- Keeps the left edge of a phone down in a tilting tray on an indoor rover. Five a year.
- Heights are from the tray's back face, distances along the phone from the tilt axis, widths from the centreline.
- Tray wall: outer face at 42 mm, 5.5 mm thick, edge at height 10.5 mm, running up to 66 mm above the axis.
- Phone: edge at 36 mm, back at height 6 mm, 7.5 to 10 mm thick, usually 8. It slides in from above, by hand.
- The phone rests on ribs up to 22 mm above the axis; higher up its back is unsupported.
- A fixed tower, inner face at 43.5 mm, fills the space within 15 mm of the axis as the tray swings.

The clip must press lightly on phones of different thickness, and press where ribs support them. So it has a rigid lip near the top, 11 mm above the phone's back, and a springy tongue reaching down from it to press 17 mm above the axis.

The tongue is 1.5 mm thick, 11.5 mm wide and about 29 mm long. An 8 mm phone lifts it 0.8 mm, for roughly 0.6 N. A 10 mm phone lifts it 2.8 mm, at 0.8 per cent strain. Its slope guides the phone in, and the tip turns up.

I print it solid in PETG on its outer face, so the tongue bends along the layers.

The leg is glued to the wall's side, and a small rib sits on the wall's edge to set the height. At 1.5 mm, the leg stays within the tower's 43.5 mm plane. The tongue ends 16 mm from the axis, 1 mm outside the tower's sweep.

CAD program (build123d, mm):

```python
"""Left phone clip. Origin on the tilt axis, z up along the phone; the tray's back face lies at y = -6.5."""

from build123d import *

CRADLE_W = 84
CRADLE_BACK = 6.5
CRADLE_T = 3
CRADLE_FRONT = 4
PHONE_T = 8
RIB_H = 3
PHONE_BACK = CRADLE_T + RIB_H - CRADLE_BACK
PHONE_FACE = PHONE_BACK + PHONE_T
CLIP_AT, CLIP_L, CLIP_T, CLIP_LIP = 51, 11, 1.5, 10
CLIP_GAP, TONGUE_Z, TONGUE_TIP, TONGUE_PRESS = 11, 17, 3, 0.8  # a springy tongue takes phones from 7.2 to 10.5 thick


def make_right_phone_clip():
    """The leg lies on the cradle's side, with a rib on the wall's edge, and the lip over the phone. The tongue is drawn free: the phone lifts it."""
    side, lip, nose = CRADLE_W / 2, PHONE_BACK + CLIP_GAP, PHONE_FACE - TONGUE_PRESS
    under = [(lip, CLIP_AT - CLIP_L / 2), (nose, TONGUE_Z), (nose + TONGUE_TIP / 3, TONGUE_Z - TONGUE_TIP)]
    with BuildPart() as clip:
        with BuildSketch(Plane.XY.offset(CLIP_AT)) as section:
            Polygon((side, CRADLE_FRONT), (side, -CRADLE_BACK), (side + CLIP_T, -CRADLE_BACK), (side + CLIP_T, lip + CLIP_T), (side - CLIP_LIP, lip + CLIP_T),
                    (side - CLIP_LIP, lip), (side, lip), (side, CRADLE_FRONT + CLIP_T), (side - CLIP_T, CRADLE_FRONT + CLIP_T), (side - CLIP_T, CRADLE_FRONT), align=None)
            chamfer(section.vertices().group_by(Axis.X)[-1].sort_by(Axis.Y)[0], CLIP_T / 2)
        extrude(amount=CLIP_L / 2, both=True)
        with BuildSketch(Plane.YZ.offset(side + CLIP_T)):
            Polygon(*under, *[(y + CLIP_T, z) for y, z in reversed(under)], align=None)
        extrude(amount=-CLIP_T - CLIP_LIP)
    return clip.part


with BuildPart() as clip:
    add(make_right_phone_clip())
    mirror(about=Plane.YZ, mode=Mode.REPLACE)

result = clip.part
```
